Design the blade for the two rotors of a beginner's drone that turn anticlockwise, seen from above. Datum: pivot axis, x toward the tip, z from the middle of the pivot eye, in mm.

1. Two blades share a rotor. Each pivot is a 3.0 post, 7.5 from the rotor axis, in a gap 3.2 high. Spin alone opens the blade.
2. Each blade lifts 0.2 N at about 4,700 rpm, and 0.33 N at 5,950 rpm.
3. Power is scarce, so a large swept circle is wanted. Folded along its arm, the blade may reach 85 from the pivot.
4. The arm's pod lies 4.0 below the eye's middle, and the folded blade passes over it.
5. It will hit walls, furniture and people.
6. 400,000 a year, sold as a spare too.

Crashes choose the material: PP bends and springs back where a stiffer plastic would crack. It is moulded in one piece with its eye.

The blade is 69.5 mm long from the pivot, which gives a rotor of 154 mm. It is widest near x 19, at about 18.7 mm, and narrows to 7.5 mm at x 67, where the tip's round corners begin. The leading edge lies higher than the trailing edge. The pitch falls from about 16 degrees at the widest part to 7.5 degrees at the tip, because the tip moves faster. The section is cambered, and thins from 1.12 mm at the widest part to 0.8 mm at the tip.

The eye is 3.0 mm thick with a 3.2 mm bore, so it turns loosely on its post. At 5,950 rpm, or 623 rad/s, a 0.8 g blade centred about 36 mm from the rotor axis pulls with 0.0008 x 623² x 0.036 = 11 N. The eye's two sides offer 3.4 x 3.0 = 10.2 mm², so the stress there is 1.1 MPa. The trailing edge stays above the pod when folded.

The tip will hit people at 623 x 0.077 = 48 m/s, and at that speed square corners can cut skin. So the tip's corners are rounded to 2.5 mm in plan. The blade's edge is only about 0.65 mm thick, too thin for a 0.3 mm fillet on each side where it slants, so it is drawn as one full round, 0.3 mm deep, along both sides and round the tip. Even then it can hurt an eye, so the drone's instructions must warn of it.

The model, in FreeCAD:

```python
"""Anticlockwise blade."""

import math
import FreeCAD as App
import Part
from FreeCAD import Vector

ROTOR_D = 154
PIVOT_R, PIVOT_D = 7.5, 3.0
HUB_Z = (13.1, 15.1, 16.3, 19.5, 21.7)  # levels of the rotor's hub over the arm's underside; the eye's gap lies between the third and the fourth
BLADE = [(2.0, 2.3, -2.3, 0.3, -0.3, 2.0), (6.5, 3.0, -5.5, 1.2, -1.2, 1.6), (11.0, 4.0, -11.5, 2.0, -2.6, 1.3), (16.5, 4.6, -14.0, 2.4, -3.0, 1.15), (26.0, 4.7, -13.0, 2.6, -2.2, 1.05),
         (40.0, 4.3, -10.2, 2.7, -0.7, 0.95), (55.0, 3.6, -7.0, 2.7, 0.7, 0.85), (ROTOR_D / 2 - PIVOT_R, 2.8, -4.0, 2.6, 1.7, 0.8)]
EYE_D = 6.6
TIP_R, EDGE_DEEP = 2.5, 0.3  # the tip's corners in plan, and the depth of the round on every edge: the blade hits people


def curve(table, x):
    """A smooth curve through the (x, value) pairs of table."""
    k = max(0, min(len(table) - 2, sum(x >= row[0] for row in table) - 1))
    slope = lambda i: (table[min(i + 1, len(table) - 1)][1] - table[max(i - 1, 0)][1]) / (table[min(i + 1, len(table) - 1)][0] - table[max(i - 1, 0)][0])
    (x0, a), (x1, b) = table[k], table[k + 1]
    h, t = x1 - x0, (x - x0) / (x1 - x0)
    return (1 + 2 * t) * (1 - t) ** 2 * a + t * (1 - t) ** 2 * h * slope(k) + t * t * (3 - 2 * t) * b + t * t * (t - 1) * h * slope(k + 1)


def ease(x, start, end):
    t = max(0, min(1, (x - start) / (end - start)))
    return t * t * (3 - 2 * t)


def blade_section(s):
    """Leading edge, middle and trailing edge (y, z) of the camber line at s from the pivot, and the thickness."""
    lead, trail, high, low, thick = (curve([(row[0], row[k]) for row in BLADE], s) for k in range(1, 6))
    return (lead, high), ((lead + trail) / 2, (high + low) / 2 + 0.055 * (lead - trail) * ease(s, 2, 14)), (trail, low), thick


def blade_rim(s):
    """How far the two faces stop short of the square outline at s, the depth of the round beyond them, and the share of the thickness that is left."""
    to_tip = min(BLADE[-1][0] - s, TIP_R)
    deep = min(to_tip, EDGE_DEEP)
    face = TIP_R - math.sqrt((TIP_R - deep) ** 2 - (TIP_R - to_tip) ** 2)
    edge = TIP_R - math.sqrt(TIP_R ** 2 - (TIP_R - to_tip) ** 2)
    return face, face - edge, math.sqrt(1 - (1 - deep / EDGE_DEEP) ** 2)


def parameter(edge, share):
    """The parameter at a share of an arc's length."""
    return edge.FirstParameter + (edge.LastParameter - edge.FirstParameter) * share


BLADE_STATIONS = [BLADE[0][0] + (BLADE[-1][0] - BLADE[0][0]) * k / 20 for k in range(20)]
TIP_STATIONS = [BLADE[-1][0] - TIP_R * (k / 12) ** 2 for k in range(12, 0, -1)]  # closer toward the end, where the last leaves a flat under 0.3 high
EYE_H = HUB_Z[3] - HUB_Z[2] - 0.2


def anticlockwise_blade():
    sections = []
    for s in [*BLADE_STATIONS, *TIP_STATIONS]:
        lead, middle, trail, thick = blade_section(s)
        short, deep, left = blade_rim(s)
        land = 0.65 + (thick - 0.65) * 0.7 * (1 - ease(s, 2, 12))
        whole = [Part.Arc(*[Vector(s, y, z + side * left * t / 2) for (y, z), t in ((lead, land), (middle, thick), (trail, land))]).toShape() for side in (1, -1)]
        cut = short / (lead[0] - trail[0])
        faces = [Part.Arc(*[face.valueAt(parameter(face, share)) for share in (cut, 0.5, 1 - cut)]).toShape() for face in whole]
        rounds = []
        for end in (0, 1):
            upper, lower = [face.valueAt(parameter(face, end)) for face in faces]
            along = [face.tangentAt(parameter(face, end)) for face in faces]
            out = (along[0] + along[1]) * ((2 * end - 1) * deep * 2 / 3)
            bezier = Part.BezierCurve()
            bezier.setPoles([upper, upper + out, lower + out, lower])
            rounds.append(bezier.toShape())
        sections.append(Part.Wire([faces[0], rounds[1], faces[1], rounds[0]]))
    count = len(BLADE_STATIONS)
    blade = Part.makeLoft(sections[:count], True, False, False, 8)
    tip = Part.makeLoft(sections[count - 1:], True, True)
    eye = Part.makeCylinder(EYE_D / 2, EYE_H, Vector(0, 0, -EYE_H / 2))
    bore = Part.makeCylinder((PIVOT_D + 0.2) / 2, 4, Vector(0, 0, -2))
    return blade.multiFuse([tip, eye]).removeSplitter().cut(bore)


result = anticlockwise_blade()
Part.show(result)
```
